This is the lower half of a seam-welded diesel tank on a two-wheeled cart. Take the middle of the seam plane as datum, with x toward the handle and depths measured down.

The upper half has a flange of 730 × 312 with R50 corners. The seam welder needs 12 mm of flat flange inside the bolt holes. A 19 mm frame tube runs under the flange along y = ±149, held by M5 bolts at x = -80, 35, 113 and 221.

The fuel pickup hangs 48 deep at (21, -30) and needs 2 mm free below it. The cart's axle crosses at x = -177, its top 63 deep. A drain boss with a 15.8 mm spigot and a 20 mm collar will be brazed in. Put it where the last fuel gathers when the handle is lifted.

It must hold at least 8 L and carry 160 N of fuel. Yearly need: 20,000.

Pickup and axle set the depth between them. At 52 mm outside, the floor leaves 3 mm below the pickup and 11 mm above the axle, and this half holds about 9 L.

I draw it from 1.0 mm DC01 steel, then restrike, trim and pierce it. The tub is 700 × 262 at the seam, with R40 corners, walls sloped 2 degrees and a 12 mm radius round the floor, all of which help the sheet flow. The root radius at the flange is only 3 mm, because a larger one would eat into the 12 mm that the seam welder needs.

Lifting the handle sinks the other end, so the 16 mm drain hole goes at x = -300 on the centreline. There the boss's collar still lies wholly on flat floor. The eight bolt holes are 6 mm, which gives M5 bolts some play through flange and tube.

The model, in CadQuery:

```python
"""Tank bottom, modelled floor up: z is the depth below the seam plane."""

import cadquery as cq

TANK_X = 469
TANK_T = 1
WALL_DRAFT = 2
RIM, TUB = (730, 312, 50), (700, 262, 40)
TUB_DEPTH = 52
DECK_H = 60
DRAIN = (-300, 0)
DRAIN_HOLE = 16
RAIL_Y = 149  # leaves the seam welder's wheels 12 of flat flange inside the bolt holes
FRAME_BOLT_XS = (389, 504)
HANDLE_BOLT_XS = (582, 690)  # these also hold the handle's tube, and the rear one stands clear of that tube's bend
BOLT_HOLE = 6


def rounded_rect(length, width, radius):
    return cq.Sketch().rect(length, width).vertices().fillet(radius)


def tub(depth, inset):
    """The form of a drawn tank half: its outside, or its inside one sheet further in."""
    length, width, radius = TUB
    rim_top = TANK_T - inset
    rim = (
        cq.Workplane("XY", origin=(0, 0, -10))
        .placeSketch(rounded_rect(*RIM))
        .extrude(10 + rim_top)
    )
    bowl = (
        cq.Workplane("XY")
        .placeSketch(rounded_rect(length - 2 * inset, width - 2 * inset, radius - inset))
        .extrude(depth - inset, taper=WALL_DRAFT)
    )
    # the bend where the bowl's wall meets the rim
    bend = cq.selectors.BoxSelector(
        (-length / 2 - 1, -width / 2 - 1, rim_top - 0.5),
        (length / 2 + 1, width / 2 + 1, rim_top + 0.5),
        boundingbox=True,
    )
    return (
        rim.union(bowl)
        .edges(bend)
        .fillet(3 + inset)
        .edges(">Z")
        .fillet(12 - inset)
    )


RIM_HOLES = [(x - TANK_X, y) for x in FRAME_BOLT_XS + HANDLE_BOLT_XS for y in (-RAIL_Y, RAIL_Y)]
outside = tub(TUB_DEPTH, 0)
inside = tub(TUB_DEPTH, TANK_T)
rim_holes = cq.Workplane("XY").pushPoints(RIM_HOLES).circle(BOLT_HOLE / 2).extrude(DECK_H + 1, both=True)
drain_hole = cq.Workplane("XY").center(*DRAIN).circle(DRAIN_HOLE / 2).extrude(DECK_H + 1, both=True)

result = outside.cut(inside).cut(rim_holes).cut(drain_hole)
```
